Please design the deck that closes the base of our ring bender and carries its head and drive. 150 a year. Dimensions run from the base's front and its mid-plane.

The base is 622 x 792 inside, with 4 mm corner radii. The deck is welded to its walls, level with their top edges. Two head plates, 25 thick and 623 wide, stand across it, centred 30.5 and 118.5 back, with M12 threads in their feet at 0 and ±270.

The roll motor hangs from its gearbox at 90 right, 331 back. Its 200 mm flange lies level with the deck, goes in from below and moves slightly on a rubber mount.

A tail stand is lined up with the drive shaft, then pinned: M10 at ±105, 685 and 755 back; 8 mm dowels at ±105, 720 back.

Two 8 mm oil lines pass at 262 right, 70 and 96 back, and a hose at 185 right, 74 back.

Bending forces close within the head; weight stays under 490 × 9.81 = 4.8 kN.

I use a flat 10 mm plate of S235, laser cut, that is to drop between the base's walls and be welded to them. It measures 620 x 790. At 622 x 792, the same as the space, it would have no gap and would not drop in if the bent walls came out at all narrow. The smaller size leaves 1 mm a side, which the weld bridges; the weld is ground level with the deck, as the head plates stand across it. The head plates reach from wall to wall, so their weight enters the deck beside its supported edges.

The tail stand decides the thickness. Its M10 bolts get 10/1.5 = 6.7 turns, and its dowels 10 mm of reamed hole, so it is bolted and pinned from above with no nuts to hold underneath. The deck is cut without the dowel holes: if they were cut before the stand is lined up, they would miss the holes in its foot by as much as the stand is shifted. They are drilled 7.8 mm and reamed 8 mm through foot and deck together once the stand is bolted in line. The head's threads are in its feet, so its six bolts come up from below through 13.5 mm holes.

The motor's opening is 210 mm. That leaves 5 mm round the flange, enough to raise it into place and to let it move on its mount.

The oil lines share one opening of 48 x 42 mm, which clears them by 4 mm at front and back. The hose has its own 24 mm hole.

The model, in build123d:

```python
"""Deck. Carries the head and the dowelled tail stand; the motor and the oil lines pass through it"""

from build123d import *

RIGHT = (1, 0, 0)
REAR = (0, 1, 0)
UP = (0, 0, 1)
DOWN = (0, 0, -1)
ORIGIN = (0, 0, 0)
SIDES = (1, -1)
CUT = Mode.SUBTRACT
CLEAR = {4: 4.5, 5: 5.5, 6: 6.6, 8: 9, 10: 11, 12: 13.5}
BASE_W = 630
BASE_D = 800
WALL = 4
DECK_T = 10
DECK_GAP = 1  # to each wall, bridged by the weld
LINE_OPENING = (48, 42)
HOSE_HOLE = 24
SHEET = 2
COVER_Y = 16
PLATE_T = 25
FRONT_Y = COVER_Y + SHEET
REAR_Y = 106
ROOM_Y = FRONT_Y + PLATE_T
ROOM = REAR_Y - ROOM_Y
PLATE_YS = (FRONT_Y + PLATE_T / 2, REAR_Y + PLATE_T / 2)
HEAD_BOLT_XS = (-270, 0, 270)
DECK_BOLTS = [(x, y) for y in PLATE_YS for x in HEAD_BOLT_XS]
REDUCER_Y = 331
WORM_X = 90
B5_D = 200
TAIL_BOLT_X = 105
TAIL_BOLT_YS = (685, 755)
TAIL_BOLTS = [(s * TAIL_BOLT_X, y) for s in SIDES for y in TAIL_BOLT_YS]
GAUGE_HOSE_X = 185
LINE_X = 262
LINE_YS = (70, 96)


def at(point, axis=UP, x_dir=None):
    """The place at a point whose z runs along axis."""
    return Location(Plane(origin=point, x_dir=x_dir or (UP if abs(Vector(axis).Z) < 1e-6 else RIGHT if abs(Vector(axis).X) < 1e-6 else REAR), z_dir=axis))


def holes(starts, along, *section):
    """Holes of one half section, (diameter, depth) from the mouth inward."""
    face = Face(Wire.make_polygon([ORIGIN, *((d / 2, 0, z) for d, z in section)]))
    with Locations(*[at(start, along) for start in starts]):
        add(Solid.revolve(face, 360, Axis.Z), mode=CUT)


def bore(starts, along, d, depth):
    holes(starts, along, (d, 0), (d, depth), (0, depth))


with BuildPart() as part:
    with BuildSketch():
        with Locations((0, BASE_D / 2)):
            RectangleRounded(BASE_W - 2 * (WALL + DECK_GAP), BASE_D - 2 * (WALL + DECK_GAP), WALL)
        with Locations((WORM_X, REDUCER_Y)):
            Circle(B5_D / 2 + 5, mode=CUT)
        with Locations((LINE_X, sum(LINE_YS) / 2)):
            RectangleRounded(*LINE_OPENING, 8, mode=CUT)
        with Locations((GAUGE_HOSE_X, ROOM_Y + ROOM / 2)):
            Circle(HOSE_HOLE / 2, mode=CUT)
    extrude(amount=-DECK_T)
    bore([(x, y, 0) for x, y in DECK_BOLTS], DOWN, CLEAR[12], DECK_T)
    bore([(x, y, 0) for x, y in TAIL_BOLTS], DOWN, 10, DECK_T)
    # The dowel holes are drilled and reamed together with the tail stand's foot, once the stand is lined up

result = part.part
```
